A flame lamp in a Halloween figure has green and yellow LEDs on a round board, 48 mm across and 1.6 mm thick. It needs a cover that hides the separate points of light and spreads them over windows about 100 mm away. Two tapping screws, 2.9 x 13 mm with heads 5.5 mm across, stand 15 mm to each side of the board's middle. They hold cover and board together on pillars that end at the board's underside, and must reach at least 9 mm into them. Each figure has two lamps, so 40,000 covers are made a year; they see damp air but no load beyond the screws.

Frosted PP scatters the light and moulds well in a thin wall, so the cover is an injection-moulded cap of 1.2 mm, as wide as the board. It is 12 mm high, which leaves 10.8 mm between board and face for the colours to spread into each other.

If the screws clamped the top face, they would be too short for the pillars and would bow the cap. Each therefore goes down a well to a 1.2 mm floor that rests on the board. That leaves 13 − 1.2 − 1.6 = 10.2 mm of screw in the pillar. The wells are at least 6.6 mm wide, to clear the heads.

The sides taper 2° for release, and the top edge is rounded 2.5 mm. The board closes the open underside, so the cap needs no second piece.

CAD program (build123d, mm):

```python
"""Diffuser."""

import math
from build123d import *

SCREW_PASS = 3.5
BOSS_D = 7
BOSS_DRAFT = 0.6
WELL_D = 6.6
LAMP_D = 48
LAMP_SCREWS = [(15, 0), (-15, 0)]
DIFFUSER_H, DIFFUSER_WALL, DIFFUSER_DRAFT, DIFFUSER_EDGE = 12, 1.2, 2, 2.5


def boss(x, y, foot, top, d=BOSS_D):
    """A drafted round from its foot to its top, where it is d across. It may hang down."""
    high = abs(top - foot)
    return Solid.make_cone(d / 2 + high * math.tan(math.radians(BOSS_DRAFT)), d / 2, high, Plane((x, y, foot), z_dir=(0, 0, top - foot)))


def bore(x, y, start, end, d):
    return Solid.make_cylinder(d / 2, abs(end - start), Plane((x, y, start), z_dir=(0, 0, end - start)))


def diffuser_cap(wall=0):
    """The diffuser's outer body, or with a wall, the room in it. A well for each screw reaches down to the board."""
    high = DIFFUSER_H - wall
    with BuildPart() as cap:
        with BuildSketch():
            Circle(LAMP_D / 2 - wall)
        extrude(amount=high, taper=DIFFUSER_DRAFT)
        fillet(cap.edges().sort_by(Axis.Z)[-1], DIFFUSER_EDGE - wall)
        add([boss(x, y, high, DIFFUSER_WALL - wall, WELL_D + 2 * wall) for x, y in LAMP_SCREWS], mode=Mode.SUBTRACT)
    return cap.part


outer, room = diffuser_cap(), diffuser_cap(DIFFUSER_WALL)
with BuildPart() as diffuser:
    add(outer)
    add(room, mode=Mode.SUBTRACT)
    add([bore(x, y, 0, DIFFUSER_WALL, SCREW_PASS) for x, y in LAMP_SCREWS], mode=Mode.SUBTRACT)

result = diffuser.part
```
